- Stands round the load basket in a nitriding retort. A fan drives gas down outside it, and the gas returns up inside, through the basket.
- Datum: retort axis and the top of the grate it stands on, whose solid rim runs from R342 to R378.
- Inside it: the basket, Ø722, lowered by hoist on to the same grate. Its floor has 91 holes of Ø44, and its lifting band starts at height 932.
- Outside it: the retort's wall, R410.
- An entry ring with horns, 49 high in all, goes on its top edge and must stay below the lifting band.
- Three centring fins, 6 thick with tabs 30 high, sit at 60°, 180° and 300°, tab middles at height 102.
- If the basket catches while being lowered, its 4.8 kN rests on the top edge.
- 500 to 580 °C in split ammonia, up to 50 hours at a time.
- It is lifted out on two hooks.
- 60 a year.

The cylinder divides the space between basket and retort into a way down and a barrier. At R370 inside it leaves the basket 9 mm all round. The grate's solid rim, on which the basket stands too, closes that slot from below, so nearly all the gas goes through the holes in the basket's floor and through the load. Outside, 37 mm remains for the gas coming down.

It is 880 high. With the 49 mm of ring and horns it ends 3 mm below the basket's lifting band, so hooks can reach the eyes.

The wall is 3 mm. Even a caught basket makes only 4,800 N / (2π x 371.5 x 3 mm²) = 0.7 MPa on average, and each further millimetre would add 16 kg to heat in every batch. 316 keeps its strength at 580 °C and nitrides far more slowly than mild steel.

The sheet is laser-cut flat, with three slots that locate the fins' tabs and two Ø15 holes for the hooks, 30 below the top edge on opposite sides. Then it is rolled and its seam welded.

The part in build123d (millimetres):

```python
"""Guide cylinder."""

from build123d import *

WELD_PLAY = 0.2  # of a tube in its hole, or a tab in its slot
GRATE_Z = 306
GRATE_T = 12
LOAD_Z = GRATE_Z + GRATE_T
GUIDE_IN, GUIDE_T, GUIDE_H, GUIDE_EYE, GUIDE_EYE_Z = 370, 3, 880, 15, 850  # it ends under the basket's rim, so that hooks and shackles have room behind the eyes
FIN_H = 80
FIN_T = 6
FIN_TAB = 30
FINS = [(380, azimuth) for azimuth in (60, 180, 300)]
CUT = Mode.SUBTRACT


def at(z, azimuth=0, r=0, side=0):
    """A place round the furnace's axis, with x pointing outward."""
    return Rot(0, 0, azimuth) * Pos(r, side, z)


def outward(z, azimuth, r, side=0):
    """The same, with z pointing outward and x down."""
    return at(z, azimuth, r, side) * Rot(0, 90, 0)


def ring(outer, inner, height):
    with BuildPart() as piece:
        with BuildSketch():
            Circle(outer)
            if inner:
                Circle(inner, mode=CUT)
        extrude(amount=height)
    return piece.part


with BuildPart() as guide:
    add(ring(GUIDE_IN + GUIDE_T, GUIDE_IN, GUIDE_H))
    with Locations(outward(GUIDE_EYE_Z, 90, 0)):
        Hole(GUIDE_EYE / 2)  # for the lifting hooks
    with Locations(*[outward(z + FIN_H / 2 - LOAD_Z, azimuth, GUIDE_IN) for z, azimuth in FINS]):
        Box(FIN_TAB + WELD_PLAY, FIN_T + WELD_PLAY, 4 * GUIDE_T, mode=CUT)

result = guide.part
```
